A torch cleaning station stands on a post beside a welding robot. Design the foot that ties the post to the floor.

- Post: square hollow section, 60 x 60 x 3, welded on upright at the centre; its top end is closed by another plate.
- Floor: concrete, M12 anchors, set and tightened with a socket from above.
- Station: about 14 kg on top of the post.
- The robot may push the station sideways with 200 N, 0.95 m above the floor, when a trainee misplaces the torch.
- Room: 300 x 300, since people walk past.
- Welded, then painted; the post must not trap hot air or paint.
- Dry hall, 300 a year.

The push gives 200 × 0.95 = 190 N m, far more than the station's own weight can hold, so the anchors do the work.

A square plate of 220 with four 13.5 holes, 90 from the centre lines, takes them. Tipping about one edge, the two far anchors act on a lever of 200 and are pulled with 190 / (2 × 0.2) = 475 N each. The holes lie 60 outside the post's faces, which leaves room for a socket.

S235 is laser-cut and welds to the post. At 15 thick the plate is stiff and adds 5.6 kg low down. Bending at the post's face is 950 N × 60 mm = 57 N m over a section of 220 x 15, or 7 MPa.

A fifth hole in the centre opens into the post. It lets air out during welding and lets paint drain. The corners have a radius of 4, and tumbling takes off the sharp edges.

CAD program (build123d, mm):

```python
"""Post foot."""

import math
from build123d import *

CLEAR = {3: 3.4, 4: 4.5, 5: 5.5, 6: 6.6, 8: 9, 10: 11, 12: 13.5, 16: 18}
POST_FOOT = 220
POST_FOOT_T = 15
CUT = Mode.SUBTRACT
CENTRE = [(0, 0)]


def grid(us, vs):
    return [(u, v) for u in us for v in vs]


def both(half, middle=0):
    return middle - half, middle + half


def square(side):
    return grid(both(side / 2), both(side / 2))


def chained(arcs):
    """The face inside a row of arcs (three points) and corners (one), joined by lines."""
    edges = []
    for here, after in zip(arcs, arcs[1:] + arcs[:1]):
        if len(here) == 3:
            edges.append(Edge.make_three_point_arc(*here))
        if (after[0] - here[-1]).length > 1e-6:
            edges.append(Edge.make_line(here[-1], after[0]))
    return Face(Wire(edges))


def outline(*corners):
    """A polygon through corners (u, v) or (u, v, radius)."""
    points, arcs = [Vector(*c[:2]) for c in corners], []
    for k, (corner, p) in enumerate(zip(corners, points)):
        if len(corner) == 2 or not corner[2]:
            arcs.append([p])
            continue
        a, b = (points[k - 1] - p).normalized(), (points[(k + 1) % len(points)] - p).normalized()
        half, r = math.acos(a.dot(b)) / 2, corner[2]
        arcs.append([p + a * r / math.tan(half), p + (a + b).normalized() * (r / math.sin(half) - r), p + b * r / math.tan(half)])
    return chained(arcs)


def rect(u0, u1, v0, v1, r=0, grow=0):
    u0, u1, v0, v1, r = u0 - grow, u1 + grow, v0 - grow, v1 + grow, r and r + grow
    return outline((u0, v0, r), (u1, v0, r), (u1, v1, r), (u0, v1, r))


def pad(width, height, r=0, at=(0, 0), grow=0):
    return rect(*both(width / 2, at[0]), *both(height / 2, at[1]), r, grow)


def plate(sketch, thickness, holes=(), windows=()):
    """A flat blank on z = 0, with holes (places, diameter) and windows."""
    with BuildSketch() as flat:
        add(sketch)
        for places, d in holes:
            with Locations(*places):
                Circle(d / 2, mode=CUT)
        for window in windows:
            add(window, mode=CUT)
    extrude(flat.sketch, amount=thickness, dir=(0, 0, 1))


with BuildPart() as p:
    plate(pad(POST_FOOT, POST_FOOT, 4), POST_FOOT_T, [(square(POST_FOOT - 40) + CENTRE, CLEAR[12])])

result = p.part
```
